This piece joins a floor scrubber's curved squeegee beam to its lift arm, and must let the beam pull out rearward if it catches on something. Measured from the centre of the suction opening (x to the rear, y sideways), the beam's flat top lies underneath with two 17 mm air holes at y ±9.5; two hand knobs with M8 studs and 18 mm shoulders screw into it at x −7.3, y ±83.4; two 6 mm lift lugs stand on top at y ±25 from x −66 to −31; and a 40 × 2 mm suction tube rises from the opening, leaning 35°. The lift puts up to 300 N on the beam, castor brackets begin at y ±110, everything is wet with dirty water and detergent, and we build 2,000 a year.

All the neighbours meet on one plane, so a flat plate does the job without a bend. It is laser-cut from 4 mm stainless 304, which stands the dirty water bare and welds to the lugs and tube.

The plate is 208 mm wide, inside the castor brackets, and 99 mm long. A 36 mm hole matches the tube's bore and just takes in both air holes.

The knob slots are 8.6 mm wide for the M8 studs and run out through the rear edge. Friction under the knobs holds the beam in normal work. If it catches squarely, the studs slide back about 28 mm and are free; closed holes would pass the jerk on to the lift arm. Caught at one end, though, the beam turns about the far knob, and the near stud must move 2.4 mm inward on its way out. Parallel slots would give 0.6 mm in all, and the studs would jam after about 14 mm. So the inner side of each slot flares toward the rear, to a mouth 11.6 mm wide.

Each knob takes 150 N, 55 mm outside its lug. That is 8.3 N·m, which runs on between the lugs, where the suction hole leaves a section of 63 × 4 mm: 49 MPa, against the 200 MPa or so at which 304 yields. The corners have radii of 8 and 20 mm.

CAD program (FreeCAD, mm):

```python
"""Squeegee holder. The knobs' slots are open to the rear: a squeegee that is caught pulls out, squarely or one end first.

The suction opening's centre lies at x = 392, y = 0, and the plate's underside at z = 56.
"""

import math
import FreeCAD as App
import Part
from FreeCAD import Vector

SIDES = (-1, 1)  # left, right


def whole(half):
    """An outline from its half on the right side."""
    return [*half, *((x, -y) for x, y in half[::-1])]


def upright(points, z0, z1):
    """A prism on the closed polygon through (x, y)."""
    corners = [Vector(x, y, z0) for x, y in points]
    return Part.Face(Part.makePolygon(corners + corners[:1])).extrude(Vector(0, 0, z1 - z0))


def slot(start, length, width, z0, z1):
    """A slot along x with a round end about its start."""
    x, y = start
    r = width / 2
    a, b = Vector(x, y + r, z0), Vector(x, y - r, z0)
    c, d = Vector(x + length, y - r, z0), Vector(x + length, y + r, z0)
    wire = Part.Wire([
        Part.Arc(a, Vector(x - r, y, z0), b).toShape(),
        Part.LineSegment(b, c).toShape(),
        Part.LineSegment(c, d).toShape(),
        Part.LineSegment(d, a).toShape(),
    ])
    return Part.Face(wire).extrude(Vector(0, 0, z1 - z0))


LIFT = 35
ARM_X = 190
ARM_L = 150
HOLDER_X = ARM_X + math.sqrt(ARM_L ** 2 - (LIFT / 2) ** 2)
ARC_X = -88
ARC_R = 480
BEAM_Z = (30, 56)
HOLDER_T = 4
KNOB_ANGLE = 10
PORT_D = 40
PORT_WALL = 2


def on_arc(angle, r=ARC_R):
    return ARC_X + r * math.cos(math.radians(angle)), r * math.sin(math.radians(angle))


z0, z1 = BEAM_Z[1], BEAM_Z[1] + HOLDER_T

holder = upright(whole([(HOLDER_X - 18, 42), (362, 104), (404, 104), (420, 30)]), z0, z1)
holder = holder.makeFillet(8, [e for e in holder.Edges if e.BoundBox.ZLength > 1 and e.CenterOfMass.x < 419])
holder = holder.makeFillet(20, [e for e in holder.Edges if e.BoundBox.ZLength > 1 and e.CenterOfMass.x > 419])

holder = holder.cut(Part.makeCylinder(PORT_D / 2 - PORT_WALL, HOLDER_T, Vector(ARC_X + ARC_R, 0, z0)))

x, y = on_arc(KNOB_ANGLE)
for s in SIDES:
    holder = holder.cut(slot((x, s * y), 50, 8.6, z0, z1))
    # The slots flare inward to a mouth of 11.6, since a stud that leaves first swings about the far knob
    holder = holder.cut(upright([(x, s * y), (x, s * (y - 4)), (x + 50, s * (y - 10.5)), (x + 50, s * y)], z0, z1))

result = holder.removeSplitter()
Part.show(result)
```
